We need 1,500 of these a year: a small bracket that holds a rubber buffer at the end of a linear axis.

Take the datum on the milled rail seat, directly under the buffer's mounting face. The buffer is 11 mm in diameter with an M3 x 6 stud, and its axis lies 16 mm above the seat. The seat is 13 mm wide or more and has a straight shoulder, 0.8 mm high, along one side. Its M5 thread, 6 mm deep, lies 11 mm behind the mounting face and 6 mm from the shoulder, under the line of the buffer's axis.

Keep within 17 mm behind that face and 22 mm above the seat.

The worst hit is a 9 kg carriage at 0.5 m/s. The buffer gives about 3 mm; reckon the peak force at twice the average. Indoor use.

The hit carries ½ x 9 x 0.5² = 1.1 J. Over 3 mm that averages 375 N, so I design for 750 N at 16 mm height.

An L milled from 6061-T6 bar does it: 16 long, 12 wide and 21 high, with a 10 mm thick foot and a 5.5 mm upright. At the root of the upright, 6 mm below the buffer's axis, the stress is 750 x 6/60.5 = 74 MPa, well under the alloy's yield of some 275 MPa. The upright takes nearly the whole M3 stud.

The blow tips the stop over its rear edge, 5 mm behind the screw, so the M5 sees 750 x 16/5 = 2,400 N. One screw is enough because the straight side lies against the seat's shoulder and can't turn. The M3 thread is tapped in a jig, and the piece is anodised.

CAD program (CadQuery, mm):

```python
"""End stop. Origin: on the rail's seat, under the face that carries the buffer. The seat's shoulder keeps it from turning."""

import cadquery as cq

CLEARANCE = {3: 3.4, 4: 4.5, 5: 5.5, 6: 6.6, 8: 8.5}
BUFFER_Z = 16
END_STOP, END_STOP_FOOT, END_STOP_T, END_STOP_SCREW = (16, 12, 21), 10, 5.5, 11

length, width, height = END_STOP

stop = (
    cq.Workplane("XZ")
    .moveTo(0, 0)
    .lineTo(length, 0)
    .lineTo(length, END_STOP_FOOT)
    .lineTo(END_STOP_T, END_STOP_FOOT)
    .lineTo(END_STOP_T, height)
    .lineTo(0, height)
    .close()
    .extrude(width / 2, both=True)
)
screw = (
    cq.Workplane("XY")
    .center(END_STOP_SCREW, 0)
    .circle(CLEARANCE[5] / 2)
    .extrude(END_STOP_FOOT)
)
buffer_thread = (
    cq.Workplane("YZ")
    .center(0, BUFFER_Z)
    .circle(3 / 2)
    .extrude(END_STOP_T)
)

result = stop.cut(screw).cut(buffer_thread)
```
